A status light on a server drive has to be seen from the aisle. Four LEDs sit on a small board, whose front is 9.2 mm behind the face of the lever that covers it. In the lever is a round seat, 9.6 mm across and 1.2 mm deep, with a 6.6 mm bore behind it for the part that brings the light forward. The lever swings away from the board, so nothing may touch the LEDs, and the light should look dark when it is off. We need 200,000 a year.

To look dark when off and still pass light, the lens is smoked polycarbonate, moulded in a polished tool.

A disc of 9.4 mm diameter and 1.2 mm thickness fills the seat flush with the lever's face, with 0.1 mm of gap round it for bonding. A pipe of 6.5 mm diameter runs back through the bore and ends 8.0 mm behind the face. That leaves 1.2 mm to the board's front for the LEDs.

The pipe is a tube with a wall of 1.05 to 1.3 mm. A solid rod of that diameter would be over five times as thick as the disc and would sink the polished face as it cooled. The tube tapers slightly towards its end, which helps it out of the tool. A ring groove 0.15 mm deep marks the face.

The part in FreeCAD (millimetres):

```python
"""Lens. Face at z = 0, with a ring groove; behind it a tubular light pipe."""

import FreeCAD as App
import Part
from FreeCAD import Vector

FRONT = 116.6
LENS_D = 9.4
LENS_T = 1.2
PIPE_D = 6.6
PIPE_END = 108.6

pipe, end = PIPE_D / 2 - 0.05, PIPE_END - FRONT
profile = [
    (0, 0), (0, -LENS_T), (pipe - 1.3, -LENS_T), (pipe - 1.2, end), (pipe - 0.15, end), (pipe, -LENS_T - 3), (pipe, -LENS_T),
    (LENS_D / 2, -LENS_T), (LENS_D / 2, -0.2), (LENS_D / 2 - 0.2, 0), (3.1, 0), (2.9, -0.15), (2.7, 0), (0, 0),
]
wire = Part.makePolygon([Vector(x, 0, z) for x, z in profile])
lens = Part.Face(wire).revolve(Vector(0, 0, 0), Vector(0, 0, 1), 360)

result = lens
Part.show(result)
```
